- One sheet of a servo rotor's iron core, which carries the magnets and passes their flux.
- Datum: the shaft's axis; angles count from opposite the shaft's keyway.
- Shaft: Ø36.04, pressed; keyway at 180°, 6 wide and 2.3 deep.
- Magnets: two rows of eight, inner radius 34, each 42° wide. One row is centred at +3.75° and every 45° on, the other at −3.75°. The core must place them.
- Stack: 170 long, half under each row.
- The rotor fits a Ø80 stator bore.
- Peak torque 60 N m on the whole stack; 3000 rpm. Low inertia is wanted.
- 340 per motor, 136,000 a year.

At 136,000 a year a press tool pays, and one tool should serve both magnet rows. All features are laid out about +3.75°, while the driving tab sits at 180°. Turned over, the same sheet fits the same keyway and puts its magnets at −3.75°.

The sheet is 0.5 electrical steel, Ø68. Eight ribs, 1.5 wide and 0.8 high, stand in the 1.8 mm gaps between magnets and place them for bonding.

The tab is 5.9 wide and reaches 2 into the keyway. The bore's curve and the tab's 0.5 corner rounds leave 1.25 of straight flank. At peak the tabs bear 60,000 / 17 / (170 × 1.25) = 17 MPa, without counting the press fit, which is little for steel.

Eight Ø7 holes take out about 12% of the iron. They lie behind the middle of each magnet, where the flux divides and the core carries least.

The part in FreeCAD (millimetres):

```python
"""Rotor lamination."""

import math

import FreeCAD as App
import Part
from FreeCAD import Vector

LAMINATION = 0.5
CORE, CORE_BORE, POLES, SKEW = 68, 36, 8, 7.5
CORE_HOLE, CORE_HOLE_AT = 7, 25.5
RIB, RIB_HIGH = 1.5, 0.8  # between the magnets
TAB, TAB_DEEP = 6, 2  # drives the laminations; turned over, they give the second row its skew

Z = Vector(0, 0, 1)


def line(a, b):
    return Part.LineSegment(a, b).toShape()


def arc(a, b, c):
    return Part.Arc(a, b, c).toShape()


def tongue(root, tip, width, radius):
    """Edges of a tongue along +x with rounded corners, open at its root."""
    y = width / 2
    inset = radius * (1 - math.sqrt(0.5))
    a, b = Vector(root, -y, 0), Vector(tip - radius, -y, 0)
    c, d = Vector(tip, radius - y, 0), Vector(tip, y - radius, 0)
    e, f = Vector(tip - radius, y, 0), Vector(root, y, 0)
    return [
        line(a, b),
        arc(b, Vector(tip - inset, inset - y, 0), c),
        line(c, d),
        arc(d, Vector(tip - inset, y - inset, 0), e),
        line(e, f),
    ]


# one rib and the rim up to the next one
pitch = 360 / POLES
root = math.sqrt((CORE / 2) ** 2 - (RIB / 2) ** 2)
pole = tongue(root, CORE / 2 + RIB_HIGH, RIB, 0.3)
pole.append(arc(
    Vector(root, RIB / 2, 0),
    App.Rotation(Z, pitch / 2).multVec(Vector(CORE / 2, 0, 0)),
    App.Rotation(Z, pitch).multVec(Vector(root, -RIB / 2, 0)),
))
rim = [
    edge.rotated(Vector(), Z, (SKEW + pitch) / 2 + i * pitch)
    for i in range(POLES)
    for edge in pole
]
lamination = Part.Face(Part.Wire(rim)).extrude(Vector(0, 0, LAMINATION))

# bore with its tab
tab_width = TAB - 0.1
root = -math.sqrt((CORE_BORE / 2) ** 2 - (tab_width / 2) ** 2)
outline = tongue(root, -CORE_BORE / 2 + TAB_DEEP, tab_width, 0.5)
outline.append(arc(
    Vector(root, tab_width / 2, 0),
    Vector(CORE_BORE / 2, 0, 0),
    Vector(root, -tab_width / 2, 0),
))
bore = Part.Face(Part.Wire(outline)).extrude(Vector(0, 0, LAMINATION))
lamination = lamination.cut(bore)

for i in range(POLES):
    at = App.Rotation(Z, SKEW / 2 + i * pitch).multVec(Vector(CORE_HOLE_AT, 0, 0))
    lamination = lamination.cut(Part.makeCylinder(CORE_HOLE / 2, LAMINATION, at))

result = lamination
Part.show(result)
```
